- Closes the back of an indoor robot's base; the battery comes out behind it.
- Datum: top of the sill (z 0), middle of the robot (x 0), outer face of the base.
- Opening: 305 mm wide between the corner posts, 139 high from sill to deck.
- Posts: each has a ledge for the panel 3 mm inside the outer face, from x ±135 outward and up to z 90. It takes M3 countersunk screws at x ±143, z 25 and 65.
- Two obstacle sensors look out at x ±100, z 25. Each has a round-ended nose of 58 × 22 mm and a flange 5 mm larger behind.
- The battery's end stands 4.5 mm inside the outer face, from z 50 upward.
- Air must pass, but no opening may admit a 12.5 mm probe.
- No load but handling. 40 a year.

With the battery 4.5 mm behind the outer face there is no room for a rim or a fold, so the panel is flat: 3 mm 6061, 304 × 138 mm. That thickness holds the M3 countersinks, which go 1.7 mm deep, and leaves 1.5 mm to the battery. Laser cutting makes every opening in one pass; the screw holes are then drilled in a jig.

Each sensor gets a round-ended opening 0.4 mm larger than its nose, and its flange is bonded behind.

Fifteen upright slots let air through. They are 7 mm wide, well under the probe, and 56 long at a 16 mm pitch. The eight outer ones sit 28 mm higher to pass over the sensors, with 9 mm of metal between. The slots open 57 cm², but much of that faces the battery's end, so they breathe less than the figure suggests.

The opening is 139 mm high, and a panel of the same height would jam at any plus tolerance. So the panel is 138 mm high, with 0.5 mm of play at both the top and the bottom edge.

The model, in build123d:

```python
"""Rear panel. z runs up from the floor, with the sill's top at 68; the base's outer face lies at y 385."""

import math
from typing import NamedTuple
from build123d import *

DECK_Z = (207, 213)
BASE_Y = (-268, 385)
PANEL = 3
PANEL_X = 152
EDGE_PLAY = 0.5  # to the sill and to the deck
SILL_Z = 68
POST_TOP = 158
POST_HOLES = 20
SENSOR = (58, 22)
SONAR_Z = 93
REAR_SENSOR_X = 100
X = Vector(1, 0, 0)
Y = Vector(0, 1, 0)
CUT = Mode.SUBTRACT
SIDES = (1, -1)


def size(span):
    return span[1] - span[0]


def mid(span):
    return (span[0] + span[1]) / 2


def both(half):
    return -half, half


def across_y(y):
    """A sketch plane with x to the right and z up; it extrudes toward -y."""
    return Plane.XZ.offset(-y)


def facing(point, way, x=None):
    """A place whose z points that way."""
    return Location(Plane(origin=point, z_dir=way, x_dir=x or (Y if abs(Vector(way).X) > 0.9 else X)))


def outline(*corners):
    """A closed outline through corners (x, y) or (x, y, radius)."""
    ends = []
    for before, here, after in zip(corners[-1:] + corners[:-1], corners, corners[1:] + corners[:1]):
        p = Vector(*here[:2])
        if len(here) == 2:
            ends.append([p])
            continue
        a, b = (Vector(*before[:2]) - p).normalized(), (Vector(*after[:2]) - p).normalized()
        half = math.radians(a.get_angle(b)) / 2
        leg = here[2] / math.tan(half)
        ends.append([p + a * leg, p + (a + b).normalized() * here[2] * (1 / math.sin(half) - 1), p + b * leg])
    edges = []
    for here, after in zip(ends, ends[1:] + ends[:1]):
        if len(here) == 3:
            edges.append(Edge.make_three_point_arc(*here))
        if (here[-1] - after[0]).length > 1e-6:
            edges.append(Edge.make_line(here[-1], after[0]))
    return Face(Wire(edges))


def window(u, v, r):
    return outline((u[0], v[0], r), (u[1], v[0], r), (u[1], v[1], r), (u[0], v[1], r))


def stadium(length, width, u=0, v=0):
    return window((u - length / 2, u + length / 2), (v - width / 2, v + width / 2), min(length, width) / 2)


def half_section(*corners):
    """The half section of a turned piece about z, through corners (diameter, z) or (diameter, z, chamfer)."""
    spots, points = [Vector(c[0] / 2, 0, c[1]) for c in corners], []
    for k, (p, c) in enumerate(zip(spots, corners)):
        points += [p + (q - p).normalized() * c[2] for q in (spots[k - 1], spots[(k + 1) % len(spots)])] if len(c) == 3 else [p]
    return Face(Wire.make_polygon(points))


def block(x, y, z, mode=Mode.ADD):
    """A box between three spans, in the part that is being built."""
    with Locations((mid(x), mid(y), mid(z))):
        Box(abs(size(x)), abs(size(y)), abs(size(z)), mode=mode)


def slab(face, plane, amount, mode=Mode.ADD):
    """An outline extruded from a plane, in the part that is being built."""
    extrude(plane * face, amount=amount, dir=plane.z_dir, mode=mode)


PITCH = {2.5: 0.45, 3: 0.5, 4: 0.7, 5: 0.8, 6: 1, 8: 1.25}
CLEARANCE = {3: 3.4, 4: 4.5, 5: 5.5, 6: 6.6, 8: 9}
CAP, BUTTON, SUNK = "Cap screw", "Button screw", "Countersunk screw"
HEAD = {CAP: {3: (5.5, 3), 4: (7, 4), 5: (8.5, 5), 6: (10, 6), 8: (13, 8)}, BUTTON: {3: (5.7, 1.65), 4: (7.6, 2.2), 5: (9.5, 2.75)}}
SINK, DRILL_POINT = 2.24, 0.3


class Screws(NamedTuple):
    """A pattern of screws. grip: from the head's seat to the thread; well: room above the seat; beyond: how far a through thread runs past the tip."""
    kind: str
    d: float
    length: float
    grip: float
    places: list
    well: float = 0
    beyond: float = 0

    def cleared(self):
        """For the piece under the head, where its far face is hollow: the clearance holes run right through."""
        return self._replace(grip=self.grip + 1)

    def threads(self, at=Location(), spare=1):
        """The tapped holes, as a bought unit lists them."""
        ends = [[tuple(round(v, 3) for v in (at.inverse() * p * Pos(0, 0, -z)).position) for z in (self.grip, self.length + spare)] for p in self.places]
        return [{"male": False, "d": self.d, "pitch": PITCH[self.d], "from": a, "to": b} for a, b in ends]


def on_both_sides(kind, d, length, grip, points, way, **more):
    """Screws at points on the robot's left, and their mirror images."""
    places = [facing((s * x, y, z), Vector(s * way.X, way.Y, way.Z)) for s in SIDES for x, y, z in points if s > 0 or x]
    return Screws(kind, d, length, grip, places, **more)


def drill(*patterns, at=Location()):
    """Cuts what falls on the part that is being built of each screw's counterbore, clearance hole and thread; at: where the part stands."""
    for s in patterns:
        free = CLEARANCE[s.d]
        head = SINK * s.d if s.kind == SUNK else math.ceil(HEAD[s.kind][s.d][0] + 0.3)
        top = [(0, s.well), (head, s.well), (head, 0)] if s.well else [(0, 0)] + [(head, 0)] * (s.kind == SUNK)
        seat = (free, -(head - free) / 2 if s.kind == SUNK else 0)
        if s.beyond:
            thread = [(s.d, -s.grip), (s.d, -s.length - s.beyond), (0, -s.length - s.beyond)]
        else:
            pitch = PITCH[s.d]
            core, tapped, drilled = round(s.d - pitch + 0.01, 1), s.length + 1.5 * pitch, s.length + 3.2 * pitch
            thread = [(s.d, -s.grip), (s.d, -tapped), (core, -tapped), (core, -drilled), (0, -drilled - DRILL_POINT * core)]
        shank = [seat, (free, -s.grip)] if s.grip > -seat[1] else [(s.d, -(head - s.d) / 2)]
        hole = Solid.revolve(half_section(*top, *shank, *thread[len(shank) == 1:]), 360, Axis.Z)
        with Locations(*[at.inverse() * p for p in s.places]):
            add(hole, mode=CUT)


FRONT, REAR = BASE_Y
POST_Z = (SILL_Z + POST_TOP) / 2
ENDS = ((FRONT, -Y), (REAR, Y))


def end_screws(kind, d, length, grip, points, proud=0, **more):
    """Screws from the front and from the rear, at points (x, z)."""
    sets = [on_both_sides(kind, d, length, grip, [(x, y + proud * way.Y, z) for x, z in points], way, **more) for y, way in ENDS]
    return sets[0]._replace(places=sets[0].places + sets[1].places)


PANEL_SCREWS = end_screws(SUNK, 3, 10, PANEL, [(PANEL_X - 9, POST_Z + s * POST_HOLES) for s in SIDES])
REAR_SENSORS_AT = [facing((s * REAR_SENSOR_X, REAR - PANEL, SONAR_Z), Y) for s in SIDES]

with BuildPart() as panel:
    block(both(PANEL_X), (REAR - PANEL, REAR), (SILL_Z + EDGE_PLAY, DECK_Z[0] - EDGE_PLAY))
    for x in range(-112, 113, 16):
        slab(stadium(7, 56, x, POST_Z + 28 * (abs(x) > 48)), across_y(REAR), PANEL, CUT)
    for at in REAR_SENSORS_AT:
        slab(stadium(SENSOR[0] + 0.4, SENSOR[1] + 0.4), Plane(at), PANEL, CUT)
    drill(PANEL_SCREWS)

result = panel.part
```
